Twelve iron teeth form the stator ring of a small motor. Each tooth is a stack of sheets 15 mm high, and this is the sheet for all but the last layer.
- Ring: bore 36 mm, outside 72.1 mm, squeezed by a shrunk-on housing. Each tooth takes 30° and must locate on its neighbours.
- Rotor: eight poles, up to 5000 rpm, so the field alternates at 333 Hz.
- Coil: 87 turns of 0.5 mm wire round each tooth, wound before the ring is closed. Insulation takes 1.0 mm off every iron face in the slot, and 0.15 mm stays free to the middle of the slot.
- Sheets must leave the tool already joined, without weld or glue.
- 6.96 million a year.

At 333 Hz solid iron would heat up, so I take 0.5 mm sheets of M400-50A, thirty to a stack. Nearly seven million a year belong in a progressive die.

The tooth is 5.6 mm wide. It gathers a 9.4 mm pitch at the bore, so the field rises 1.7 times in the iron; a narrower tooth would saturate sooner, a wider one would take copper room. Between shoe and yoke each coil side keeps about 29 mm², of which the wire's copper fills 17. The shoe widens to 7.6 mm. That is 1.0 mm a side, just the thickness of the insulation, so it doesn't reach over the coil: it keeps the insulation from sliding toward the bore, and the insulation's inner wall holds the coil in.

Yoke ends meet 15° either side of the tooth. A round tongue of 1.4 mm on one side enters a groove 0.02 mm larger in radius on the other, so the ring locates itself before the housing squeezes it.

Two pegs, 1.5 mm across and 0.25 mm high, are half-sheared from the sheet. Each enters the next sheet's pit 0.02 mm tight.

CAD program (CadQuery, mm):

```python
"""Lamination."""

import math
import cadquery as cq

STATOR_D = 72
STATOR_SHRINK = 0.1  # the frame goes on at 150 C; at 90 C it has grown by 0.06 more than the iron, and still grips
SLOTS = 12
STATOR_BORE = 36
SHEET = 0.5
TOOTH_W, SHOE_W, SHOE_EDGE_X, SHOE_X, YOKE_X = 5.6, 7.6, 18.5, 19.6, 31.5
TONGUE_D, TONGUE_R = 1.4, 34.3
INTERLOCKS, INTERLOCK_D, INTERLOCK_H, INTERLOCK_TIGHT = [(22.5, 0), (32.5, 0)], 1.5, 0.25, 0.02  # half-sheared pegs, by which the die stacks the sheets
HALF_SLOT = math.radians(180 / SLOTS)


def polar(r, angle):
    return r * math.cos(math.radians(angle)), r * math.sin(math.radians(angle))


def tooth():
    far = STATOR_D / 2 + 1
    half = [(STATOR_BORE / 2 - 1, SHOE_W / 2), (SHOE_EDGE_X, SHOE_W / 2), (SHOE_X, TOOTH_W / 2), (YOKE_X, TOOTH_W / 2), (YOKE_X, YOKE_X * math.tan(HALF_SLOT)), (far, far * math.tan(HALF_SLOT))]
    ring = cq.Workplane("XY").circle((STATOR_D + STATOR_SHRINK) / 2).circle(STATOR_BORE / 2).extrude(SHEET)
    tongue = cq.Workplane("XY").center(*polar(TONGUE_R, -180 / SLOTS)).circle(TONGUE_D / 2).extrude(SHEET)
    groove = cq.Workplane("XY").center(*polar(TONGUE_R, 180 / SLOTS)).circle(TONGUE_D / 2 + 0.02).extrude(SHEET)
    return (
        cq.Workplane("XY")
        .polyline([(x, -y) for x, y in half] + half[::-1])
        .close()
        .extrude(SHEET)
        .edges("|Z")
        .edges(cq.selectors.BoxSelector((YOKE_X - 0.1, -TOOTH_W / 2 - 0.1, 0), (YOKE_X + 0.1, TOOTH_W / 2 + 0.1, SHEET)))
        .fillet(0.3)
        .intersect(ring)
        .union(tongue)
        .cut(groove)
    )


sockets = cq.Workplane("XY").pushPoints(INTERLOCKS).circle((INTERLOCK_D - INTERLOCK_TIGHT) / 2).extrude(INTERLOCK_H)
pegs = cq.Workplane("XY", origin=(0, 0, SHEET)).pushPoints(INTERLOCKS).circle(INTERLOCK_D / 2).extrude(INTERLOCK_H)

result = tooth().cut(sockets).union(pegs)
```
